Under the collar of each steel port insert in an air gripper goes a ring that spreads the clamping force on the anodised aluminium side and helps to seal 6.5 bar. Measured from that side face, the body's M7 thread has a mouth 7.2 mm across, and the insert has a plain 7 mm neck under a collar 7.8 mm across, tightened to 1.5 N m. Two ports per gripper make 1,000 rings a year, for dry indoor use.

The ring has to bed against steel on one side and a hard anodised face on the other, so it should be softer than the insert but not creep as plastic would. Brass C360 does this and cuts cleanly, so the ring is drilled, turned and parted off in one chucking.

The 7.05 mm bore centres it on the neck. At 8.3 mm across it is wider than the collar, and it puts the force on more of the aluminium: about 13 mm² outside the thread's mouth, against 7 mm² under the collar alone. Tightening gives roughly 1.5 / (0.2 × 0.007) = 1,070 N, or 80 MPa on the body. The ring is 0.8 mm thick, and its outer edge is broken by 0.2 mm on one face only. That face goes against the collar: turned over, the ring would bear on just 8 mm² of the aluminium, at about 130 MPa.

CAD program (CadQuery, mm):

```python
"""Sealing ring. Brass seat under the insert's collar."""

import cadquery as cq

BREAK = 0.2  # small edge break
PORT_RING_D, PORT_RING_BORE, PORT_RING_T = 8.3, 7.05, 0.8

result = (
    cq.Workplane("XY")
    .circle(PORT_RING_D / 2)
    .extrude(PORT_RING_T)
    .faces(">Z")
    .edges()
    .chamfer(BREAK)
    .faces(">Z")
    .workplane()
    .hole(PORT_RING_BORE)
)
```
